A camera head turns endlessly on a robot's deck, and this part carries its bearings and keeps rain out of the hull; 50 are made a year. From the part's seat on a thin deck gasket, z = 0, the deck has a 40.1 mm hole with four M4 screws coming up on a 60 mm circle, and a plate below has a 40.3 mm hole round the same axis, its top 35.8 mm down. The head's spindle is 19.98 mm thick up to a shoulder at z = -4 and 22 mm above it, and runs in two 6804 bearings (20 x 32 x 7) with 18 mm spacers between, under a 22 x 35 x 7 seal; it must slide out by hand. The head's skirt turns round the part at 37.5 mm radius, its spindle flange above z = 10.2, and a 3 g bump puts 30 N sideways at z = 66.

Two bearings and a seal must share one axis, so the part is turned from aluminium bar, with the flange drilled and tapped in a jig.

The spindle has to come out by hand, so the bearings are tight on their outer rings: the seat is 31.98 mm for a 32 mm bearing. They stand between a shoulder at the bottom and a circlip above. With 25 mm between their centres, 30 N on the head puts about 118 N on the upper one, which is little.

The seal sits above both, in the mouth. A 72 mm flange, 6 mm thick, spreads the load on the gasket and stays inside the skirt, which sheds rain past it. Its threads take the deck's screws from below. The 40 mm body fills the deck's hole and reaches 39 mm down, into the plate's hole.

The part in CadQuery (millimetres):

```python
"""Turret base. Its flange lies on its gasket, on z = 0."""

import cadquery as cq

BEARING, SEAT, SEAL, CLIP, BORE = (20, 32, 7), 31.98, (22, 35, 7), (33.7, 1.2), 29  # 6804, N7 and g6: the spindle slides out by hand, with the head on it
BEARING_DEPTH = 10
SPACER_L = 18
BASE_D, BASE_FLANGE_D, BASE_FLANGE_T, BASE_PCD, BASE_L = 40, 72, 6, 60, 45


def turned(profile):
    """A closed profile of (radius, height) points, revolved about z."""
    return cq.Workplane("XZ").polyline(profile).close().revolve(360, (0, 0, 0), (0, 1, 0))


def bearing_bore(mouth, end):
    """Bore for seal, circlip and two bearings, from its mouth down to the far end."""
    seal, seat, step = SEAL[1] / 2, SEAT / 2, mouth - SEAL[2]
    floor = mouth - (BEARING_DEPTH + 2 * BEARING[2] + SPACER_L)
    groove, low = CLIP[0] / 2, mouth - BEARING_DEPTH
    high = low + CLIP[1] + 0.1
    return [(seal + 0.5, mouth), (seal, mouth - 0.5), (seal, step), (seat + 0.4, step), (seat, step - 0.4),
            (seat, high), (groove, high), (groove, low), (seat, low),
            (seat, floor), (BORE / 2, floor), (BORE / 2, end)]


def turret_base_profile():
    r, end = BASE_D / 2, BASE_FLANGE_T - BASE_L
    return [(r - 0.5, end), (r, end + 0.5), (r, 0), (BASE_FLANGE_D / 2, 0), (BASE_FLANGE_D / 2, BASE_FLANGE_T - 0.5),
            (BASE_FLANGE_D / 2 - 0.5, BASE_FLANGE_T), *bearing_bore(BASE_FLANGE_T, end)]


blank = turned(turret_base_profile())
base = (
    blank.faces(">Z").workplane(origin=(0, 0, 0))
    .polarArray(BASE_PCD / 2, 45, 360, 4)
    .hole(4)
)

result = base
```
